Pressing this key on top of an indoor camera's head stops its alarm. Measured down from the surface of the panel round it, which is 1.5 mm thick with an oval window of 13.4 x 7.4 mm, there is a pocket of 17 x 11 mm to a fixed bridge at 3.7, a 2.7 mm guide hole through that bridge 1.5 mm behind the window's centre, with its mouth flared to 3.3 mm, and below it a switch whose tip rests at 7.4, clicks after 0.2 mm and bottoms after 0.45. Owners will slap it with 20 N, which the switch must not feel, it must not fall out, and a finger should find it in the dark; the factory needs 60,000 a year.

A finger finds the key by its shape: a 13 x 7 mm oval, 0.5 mm proud, with a 1 mm rim round a dish 0.8 mm deep. It has 0.2 mm play a side in the window.

A flange 1.2 mm wider all round lies under the panel and keeps the key captive. The flange is hollowed from below, which leaves a wall of 1.6 to 2.4 mm under nearly all of the glossy dish. Over a solid 4.2 mm hub, though, the plastic would be 3 mm deep and more, and a sink mark would show there. Hub and stem are therefore each a cross of two blades 0.8 mm thick, which is at most half the wall over them; 1 mm would be up to 0.6 of it. The hollow reaches 2.6 mm off the oval's middle, since at 1.9 mm the crosswise blade would run into the solid flange. This clears the blade by 0.5 mm and leaves a wall of 0.9 to 1.3 mm to the oval's side.

The stem is 2.2 mm across and runs in the bridge's guide down to the switch. Above it a 4.2 mm hub ends 0.35 mm over the bridge. The switch clicks at 0.2, the hub lands at 0.35, and the switch would bottom at 0.45, so a slap ends in the bridge. On the ends of the hub's blades, which meet the bridge on some 1.4 mm², 20 N makes about 14 MPa, which ABS bears. The piece is moulded in two plain halves, parted under the flange. Upright, the sides of the oval, the flange and the hollow would drag in the mould; they lean by 0.5°, which takes less than 0.02 mm a side. The blades lean too, and thin to 0.7 mm at the switch.

The part in build123d (millimetres):

```python
"""Top key. A polished oval with a raised rim round a dish for the fingertip. Z up from the top panel's surface."""

import math
from build123d import *

DRAFT = 0.5
SEAM = 4
TOP = 62.5
TOP_CROWN = 450
FRONT_DRAFT = 1
PANEL = 1.5
KEY_AT, KEY_SIZE, KEY_PROUD, KEY_RIM, KEY_DISH = (-5, 35), (13, 7), 0.5, 1, 0.8
KEY_FLANGE = 1.3
KEY_BRIM = 1.2
KEY_GAP = 0.22
KEY_HUB_D = 4.2
KEY_STEM_D = 2.2
KEY_STEM = (0, 1.5)
KEY_BLADE = 0.8  # at most half the wall over it, so that no sink mark shows in the dish
KEY_SEAT = 3.7
KEY_TRAVEL = 0.35
SWITCH_TOP = 54.5


def slope(degrees):
    return math.tan(math.radians(degrees))


def peg(at, d, z0, z1, angle=DRAFT):
    """A round boss or pin that is d across at its tip z1 and grows toward its root z0."""
    plane, length = Plane((*at, z0), z_dir=(0, 0, z1 - z0)), abs(z1 - z0)
    return Solid.make_cone(d / 2 + length * slope(angle), d / 2, length, plane) if angle else Solid.make_cylinder(d / 2, length, plane)


def oval(a, b, z0, z1):
    """An oval raised from z0, where its half axes are a and b, to z1; its side leans in toward z1."""
    inset = abs(z1 - z0) * slope(DRAFT)
    return Solid.make_loft([Wire([Edge.make_ellipse(x, y, Plane.XY.offset(z), start, start + 180) for start in (0, 180)])
                            for x, y, z in ((a, b, z0), (a - inset, b - inset, z1))])


def drafted(sketch, z0, z1, angle=DRAFT):
    """A sketch raised from z0 to z1; its sides lean in toward z1."""
    with BuildPart() as prism:
        extrude(Pos(0, 0, z0) * sketch, abs(z1 - z0), dir=(0, 0, z1 - z0))
        draft([f for f in prism.faces() if abs(f.normal_at().Z) < 0.5], Plane((0, 0, z0), z_dir=(0, 0, z1 - z0)), angle)
    return prism.part


def on_crown(x, z):
    """A plane on the head's top, with Z upward and Y toward the back."""
    return Plane((x, TOP - TOP_CROWN + math.sqrt(TOP_CROWN ** 2 - x ** 2) - (z - SEAM) * slope(FRONT_DRAFT), z), x_dir=(1, 0, 0), z_dir=(0, 1, 0))


KEY_PLANE = on_crown(*KEY_AT)

a, b, under, stem_end = KEY_SIZE[0] / 2, KEY_SIZE[1] / 2, -PANEL - KEY_GAP, SWITCH_TOP - KEY_PLANE.origin.Y
dish_r = ((b - KEY_RIM) ** 2 + KEY_DISH ** 2) / (2 * KEY_DISH)
with BuildSketch() as cross:
    with Locations(KEY_STEM):
        Rectangle(KEY_HUB_D + 1, KEY_BLADE)
        Rectangle(KEY_BLADE, KEY_HUB_D + 1)
with BuildPart() as stem:  # hub and stem, of which only a cross of two blades is kept
    add(peg(KEY_STEM, KEY_HUB_D, under - 0.1, KEY_TRAVEL - KEY_SEAT))
    add(peg(KEY_STEM, KEY_STEM_D, KEY_TRAVEL - KEY_SEAT, stem_end))
    chamfer(stem.edges().group_by(Axis.Z)[0], 0.3)
    add(drafted(cross.sketch, under, stem_end - 0.1), mode=Mode.INTERSECT)
with BuildPart() as key:
    add(oval(a, b, under, KEY_PROUD))
    fillet(key.edges().group_by(Axis.Z)[-1], 0.4)
    with BuildSketch(Plane.XY.offset(KEY_PROUD - KEY_DISH + dish_r)):
        Ellipse(dish_r * (a - KEY_RIM) / (b - KEY_RIM), dish_r)
        split(bisect_by=Plane.XZ)
    revolve(axis=Axis((0, 0, KEY_PROUD - KEY_DISH + dish_r), (1, 0, 0)), mode=Mode.SUBTRACT)
    add(oval(a + KEY_BRIM, b + KEY_BRIM, under - KEY_FLANGE, under))  # flange, and the hollow that clears the blades
    add(oval(a - 1.3, b - 0.9, under - KEY_FLANGE, under - 0.2), mode=Mode.SUBTRACT)
    add(stem.part)

result = key.part
```
